Under the pan of an analytical balance, the chamber needs a floor that catches spilt samples, lifts out by hand for wiping with water or 70% ethanol, and carries off static charge. It lies in a recess 177.6 x 171.6 mm, centred on the pan's axis, on four bare metal pads of 8 mm at (±60, ±60) mm, with the recess's floor 0.3 mm below them and finger scoops under its side edges at (±86, 40). A collar 19.5 mm across at its foot rises 5 mm above the pads on the axis and must stand clear of any puddle; a loose wind ring rests on top, located by 3 mm pegs at (0, ±50) that reach 1.8 mm down; a hand leaning on a corner of the pan can press through the ring with 50 N, and 3,000 are made a year.

Spilt samples and daily wiping call for a bare metal that does not rust, and charge must reach the pads, so a painted or plastic floor is out. I use stainless steel 316, laser-cut flat, tumbled and polished. Without bends there are no corners to trap powder, and no tool to pay for.

At 177 x 171 mm it has 0.3 mm of play all round and lifts straight out. The scoops lie under its edges, so it needs no handle.

It is 2 mm thick. The ring's pegs reach 1.8 mm down and so end inside the plate, where they cannot reach the recess's floor and hold the ring up. The collar still stands 5 - 2 = 3 mm above the surface. The plate need not be stiff: under a leaning hand it can sag only 0.3 mm before the recess carries it.

The middle hole is 21 mm, about 0.7 mm clear of the collar all round, and the peg holes are 3.5 mm, so the ring drops in easily.

CAD program (FreeCAD, mm):

```python
"""Floor plate."""

import FreeCAD as App
import Part
from FreeCAD import Vector

FLOOR_W, FLOOR_L, FLOOR_T = 177, 171, 2
RING_PEGS = [(0, -50), (0, 50)]
COLLAR_D = 19


def holes(shape, points, d, z0, z1):
    """Cut round holes, d across, from z0 up to z1."""
    return shape.cut([Part.makeCylinder(d / 2, z1 - z0, Vector(x, y, z0)) for x, y in points])


def oblong(w, l, h, r):
    """Box centred on the origin in plan, with its upright edges rounded."""
    box = Part.makeBox(w, l, h, Vector(-w / 2, -l / 2, 0))
    upright = [e for e in box.Edges if e.BoundBox.ZLength > h / 2]
    return box.makeFillet(r, upright)


plate = oblong(FLOOR_W, FLOOR_L, FLOOR_T, 2)
plate = holes(plate, [(0, 0)], COLLAR_D + 2, 0, FLOOR_T)
plate = holes(plate, RING_PEGS, 3.5, 0, FLOOR_T)

result = plate
Part.show(result)
```
